A small four-wheeled sprayer has a front axle that rocks on a central pin. This part is the axle's body.

Interfaces, from the pivot's centre:
- A pivot sleeve, 28 mm outside, passes through fore and aft and is welded in.
- Kingpins stand at 140 mm each side. Each is held by two plates whose inner faces are 50 mm apart; these are welded to the body and reach in to 78 mm.
- Each wheel's knuckle sweeps a 22 mm radius about its kingpin between those plates.
- A steering actuator's bracket, 26 mm wide and 8 mm thick, is welded to the front face 93 mm to the right.
- The body turns between two uprights 80 mm apart, and lands on stops 50 to 70 mm out.

Loads at the wheels, 210 mm out: 880 N upwards in a jolt, together with 900 N rearwards from a post.

Mud and chemicals. 150 a year.

The plates need flat faces 50 mm apart, and the loads bend the beam both ways, so a rectangular tube suits: 50 mm high, 30 mm wide, 4 mm wall, in S355. It is sawn to 224 mm. The ends then stop 28 mm short of the kingpins, 6 mm clear of the knuckles, and each plate still laps the tube by 34 mm for its welds.

A 28.2 mm hole is milled through both upright walls for the sleeve. This is the weakest section, so I check it without counting the sleeve. The post gives 189 N m over about 1,910 mm³, or 99 MPa. The jolt gives 185 N m over 5,510 mm³, or 34 MPa. Together that is under half of yield.

The flat underside lands on the stops. After welding the axle is powder coated.

CAD program (CadQuery, mm):

```python
"""Axle beam."""

import cadquery as cq

BEAM_H, BEAM_W, BEAM_WALL, BEAM_HALF = 50, 30, 4, 112
SLEEVE_HOLE = 28.2


def box_section(w, h, wall, length):
    outer = cq.Workplane("YZ").rect(w, h).extrude(length / 2, both=True)
    inner = (
        cq.Workplane("YZ")
        .rect(w - 2 * wall, h - 2 * wall)
        .extrude(length / 2, both=True)
    )
    return outer.edges("|X").fillet(2 * wall).cut(inner.edges("|X").fillet(wall))


beam = box_section(BEAM_W, BEAM_H, BEAM_WALL, 2 * BEAM_HALF)
sleeve_hole = cq.Workplane("XZ").circle(SLEEVE_HOLE / 2).extrude(BEAM_W, both=True)

result = beam.cut(sleeve_hole)
```
